A cover closes the front of a robot's body between its bumper and its upper shell. Datum: floor under the drive axle's middle, x right, y aft, z up.

- Outer plan: nose arc R600 through (0, −324), corner arcs R220, then straight flanks at x ±336.
- Bumper top at z 332; it slides 30 mm back beneath the cover.
- Upper shell starts at z 552. Rear cover starts at y −42.
- Seams about 2 mm.
- Spacers with M4 threads end 2 mm inside that plan, at (0, −324), (±205, −287) and (±336, −56), each at z 365 and 538. They may be off by a few tenths.
- Visible, touched by hands, knocked by trolleys.
- Removable from outside; 20 a year.

The surface curves in one direction only, so it can be rolled from flat sheet and needs no forming tool. I use 2 mm 5052 aluminium, which rolls without cracking and takes a knock better than thin plastic. It weighs a little over 1 kg.

The blank is about 1,010 long and 216 high. That puts its edges at z 334 and 550, 2 mm from bumper and shell, and its ends at y −44, 2 mm from the rear cover.

Ten screws hold it, two at each of five stations, so the ends and the rolled corners can't spring out. Their holes are 5 mm for M4, to take up errors in rolling and in the spacers. The outer edges are broken by 0.3 mm, because people touch them. The piece is too long for tumbling, so this is done by brushing before it is rolled. Paint comes last.

CAD program (CadQuery, mm):

```python
"""Front band."""

import math
import cadquery as cq

SIDES = (-1, 1)  # left, right
SHEET_T = 2
CLEAR = {3: 3.4, 4: 4.5, 5: 5.5, 6: 6.6, 8: 9, 10: 11}
EDGE_BREAK = 0.3  # on cut edges that a hand meets, where a piece is too large to tumble
HALF_W, NOSE_Y = 336, -324
NOSE_R, CORNER_R = 600, 220
NOSE_CY, CORNER_X = NOSE_Y + NOSE_R, HALF_W - CORNER_R
CORNER_A = math.degrees(math.asin(CORNER_X / (NOSE_R - CORNER_R)))
CORNER_Y = NOSE_CY - (NOSE_R - CORNER_R) * math.cos(math.radians(CORNER_A))
BAND_Z = 333
WAIST_Z = 551
SEAM_GAP = 2
BAND_JOINT_Y = -43
BAND_SCREW_Z = (365, 538)
JOINT_SCREW_PITCH = 26
POST_A = 24
NOSE = ((0, NOSE_CY), NOSE_R, 0)  # a station round the plan: centre, radius and bearing from straight ahead


def corner(angle):
    return (math.copysign(CORNER_X, angle), CORNER_Y), CORNER_R, angle


def flank(side, y):
    return (0, y), HALF_W, 90 * side


def on_rim(station, inset=0):
    """A point on the plan."""
    (x, y), radius, angle = station
    a = math.radians(angle)
    return x + (radius - inset) * math.sin(a), y - (radius - inset) * math.cos(a)


def outward(station):
    """A plane on the rim: x along the rim, y up, normal outward."""
    a = math.radians(station[2])
    return cq.Plane(
        origin=(*on_rim(station), 0),
        xDir=(math.cos(a), math.sin(a), 0),
        normal=(math.sin(a), -math.cos(a), 0),
    )


def front(inset, z0, z1):
    """The front of the plan, up to the band joint, as a solid block."""
    end_y = BAND_JOINT_Y - SEAM_GAP / 2
    mid_a = (90 + CORNER_A) / 2
    return (
        cq.Workplane("XY", origin=(0, 0, z0))
        .moveTo(inset - HALF_W, end_y)
        .lineTo(inset - HALF_W, CORNER_Y)
        .threePointArc(on_rim(corner(-mid_a), inset), on_rim(corner(-CORNER_A), inset))
        .threePointArc(on_rim(NOSE, inset), on_rim(corner(CORNER_A), inset))
        .threePointArc(on_rim(corner(mid_a), inset), (HALF_W - inset, CORNER_Y))
        .lineTo(HALF_W - inset, end_y)
        .close()
        .extrude(z1 - z0)
    )


FRONT_STATIONS = [NOSE, *[corner(s * POST_A) for s in SIDES]]
BAND_ENDS = [flank(s, BAND_JOINT_Y - JOINT_SCREW_PITCH / 2) for s in SIDES]

z0, z1 = BAND_Z + SEAM_GAP / 2, WAIST_Z - SEAM_GAP / 2
band = front(0, z0, z1).cut(front(SHEET_T, z0, z1))

# the long edges of the cut faces, on both faces of the sheet
band = (
    band.faces("<Z or >Z or >Y")
    .edges()
    .filter(lambda e: e.Length() > 2 * SHEET_T)
    .chamfer(EDGE_BREAK)
)

for station in FRONT_STATIONS + BAND_ENDS:
    screws = (
        cq.Workplane(outward(station))
        .pushPoints([(0, z) for z in BAND_SCREW_Z])
        .circle((CLEAR[4] + 0.5) / 2)
        .extrude(-5)
    )
    band = band.cut(screws)

result = band
```
